This upright plate closes one side of a 100 kg underwater inspection vehicle, joins its floor to its deck and stands on the ground; set down hard, it carries 1,000 N from ground to deck. Measured aft of the vehicle's middle and up from the ground, in mm, M6 screws enter the floor's edge at height 28, from -210 to 275 in steps of 97, and the deck's edge at height 425, at -358, -192, -97, -22, 63, 145 and 320, while 72 mm fenders sit outside at -427 and 396, height 330, each on two M6 screws 17 above and below centre and two M5 screws 17 fore and aft, and a lamp hangs inside from one M6 at -361, height 208. Propeller streams 120 mm across slant through the plate near -111 and 111 at height 329, nothing may rise above 435, and 40 are needed a year for sea water.

The plate must be stiff, must not rust and should add no weight in water. Polypropylene floats, and a 20 mm sheet gives the fenders' M5 screws enough depth for threads cut in the plastic. At 40 a year it is routed straight from sheet.

Two large windows, between heights 46 and 400, let most of each propeller stream through. What stays is a rim and a slanting leg between the windows. The leg is over 30 mm wide, so plain compression under 1,000 N stays below 1,000 / (30 × 20) = 1.7 MPa. Bending counts for more, as the leg slants: its narrowest part, 36 mm wide, lies about 70 mm aft of its top. If the leg carried the whole load alone, bending would add 1,000 × 70 / (20 × 36² / 6) = 16 MPa. That is still well below polypropylene's yield stress of about 30 MPa, and the rim's bow and stern sides take a share.

The lower rim is 46 mm high and the upper one 35 mm, which leaves plastic on both sides of the floor and deck screws. These pass through 6.6 mm holes.

The edges are rounded to 5 mm from both faces, so they do not snag the tether or cut hands. Only the top edge stays square, as the float begins there. Three spare 6.6 mm holes are drilled as well.

The model, in CadQuery:

```python
"""Side frame, drawn lying flat: x aft from the vehicle's middle, y up from the ground, z through the plate.

Names ending in _Y hold places aft, and names ending in _Z hold heights.
"""

import cadquery as cq

CLEARANCE = {3: 3.4, 4: 4.5, 5: 5.5, 6: 6.6, 8: 9}

PLATE, PLATE_EDGE = 20, 5
FLOOR_Z, DECK_Z = 18, 415
DECK_TOP = DECK_Z + PLATE
DECK_BOW, DECK_STERN = -438, 425
FRAME_OUTLINE = [(DECK_BOW, DECK_TOP), (-434, 380, 60), (-472, 295, 90), (-279, 0, 50), (378, 0, 70), (412, 90, 200), (412, 190, 300), (438, 330, 120), (DECK_STERN, DECK_TOP)]
FRAME_WINDOWS = [
    [(-383, 400, 15), (-402, 305, 50), (-234, 46, 14), (42, 46, 30), (54, 105, 60), (-38, 215, 110), (-35, 400, 15)],
    [(8, 400, 15), (8, 235, 90), (134, 46, 10), (340, 46, 35), (370, 110, 100), (364, 400, 15)],
]
FLOOR_BOLT_Y = [-210 + 97 * k for k in range(6)]
DECK_BOLT_Y = [-358, -192, -97, -22, 63, 145, 320]
SPARE_HOLES = [(-274, 60), (76, 60), (-410, 376)]
FENDER_BOLT_R = 17
FENDER_Y = [-427, 396]
FENDER_Z = 330
SIDE_LAMP_Y = -361
SIDE_LAMP_Z = 208

PASSING_HOLES = [
    *((y, FLOOR_Z + PLATE / 2) for y in FLOOR_BOLT_Y),
    *((y, DECK_Z + PLATE / 2) for y in DECK_BOLT_Y),
    *SPARE_HOLES,
    (SIDE_LAMP_Y, SIDE_LAMP_Z),
    *((y, FENDER_Z + s * FENDER_BOLT_R) for y in FENDER_Y for s in (1, -1)),
]
TAPPED_HOLES = [(y + s * FENDER_BOLT_R, FENDER_Z) for y in FENDER_Y for s in (1, -1)]


def outline(corners):
    """A sketch through the corners, each rounded to the radius in its third entry."""
    points = [corner[:2] for corner in corners]
    sketch = cq.Sketch().polygon([*points, points[0]])
    for u, v, radius in (corner for corner in corners if len(corner) == 3):
        sketch.reset().vertices(cq.selectors.NearestToPointSelector((u, v, 0))).fillet(radius)
    return sketch.reset()


frame = cq.Workplane("XY").placeSketch(outline(FRAME_OUTLINE)).extrude(PLATE)
for window in FRAME_WINDOWS:
    frame = frame.cut(cq.Workplane("XY").placeSketch(outline(window)).extrude(PLATE))

# The deck's edge stays sharp
frame = frame.faces("|Z").edges("not >Y").fillet(PLATE_EDGE)

frame = (
    frame.cut(cq.Workplane("XY").pushPoints(PASSING_HOLES).circle(CLEARANCE[6] / 2).extrude(PLATE))
    # M5 threads, right through
    .cut(cq.Workplane("XY").pushPoints(TAPPED_HOLES).circle(5 / 2).extrude(PLATE))
)

result = frame
```
